A turbopump's lower ball bearing sits in a mount that floats on rubber rings inside the base. Your part closes that space from below and comes out whenever the bearing is changed.

Datum is a downward-facing seat in the base, round a 30.2 mm bore with a 0.5 mm chamfer. Below the seat is a 2 mm relief, then an M40 x 1 thread down to 6.85 mm. The rim of an oil cartridge begins 7.35 mm below the seat; its felt ring, 16 mm inside and 32 mm outside, stands 0.5 mm out of it, up to 6.85 mm.

The mount's lower face floats 0.15 mm above the seat level. Round its 25 mm neck lies a rubber ring of 2 mm cord, which your part must hold squeezed to 1.6 mm, level with the seat. Knocks add up to 50 N downward.

Through the middle passes a spinning 14 mm cone, and oil has to drain back from the bearing, whose outer ring has an 18 mm bore. Make 2,000 a year.

If this part pressed on the mount, the bearing could no longer float. It therefore tightens against the base's seat, and its flat top face only supports the rubber ring and serves as the mount's stop 0.15 mm away.

It is a plain disc with an M40 x 1 thread over its full height of 6.85 mm, so it ends level with the base's thread and 0.5 mm above the cartridge's rim, where it just meets the felt that takes up the oil. Some 4 mm of thread engages, ample for 50 N and the ring's push. Both ends have 0.7 mm chamfers.

The 18 mm bore matches the bearing's outer ring, so oil finds no ledge, and it clears the spinning cone by 2 mm.

Four 2.5 mm holes on a 33 mm circle take a pin spanner, since nothing may stand out below. They lie just outside the 30.2 mm bore, off the rubber ring. I turn it from stainless 304 bar and drill the holes in a jig.

The model, in CadQuery:

```python
"""Retaining nut, from its lower face at z = 0 up to its top face at 6.85, which meets the base's seat.

The _Z constants are heights in the pump, counted from the joint between the base and the housing above it.
"""

import cadquery as cq

BEARING_Z = -29
OUTER_RING = 18
FLOAT = 0.15
MOUNT_Z = BEARING_Z - FLOAT
RETAINER, RETAINER_Z, RETAINER_PINS = 40, -36, 33
PIN_HOLE = 2.5

top = MOUNT_Z - RETAINER_Z

nut = (
    cq.Workplane("XY")
    .circle(RETAINER / 2)
    .extrude(top)
    .faces("<Z or >Z")
    .edges()
    .chamfer(0.7)
    .faces(">Z")
    .workplane(origin=(0, 0, 0))
    .hole(OUTER_RING)
    .polarArray(RETAINER_PINS / 2, 0, 360, 4)
    .hole(PIN_HOLE)
)

result = nut
```
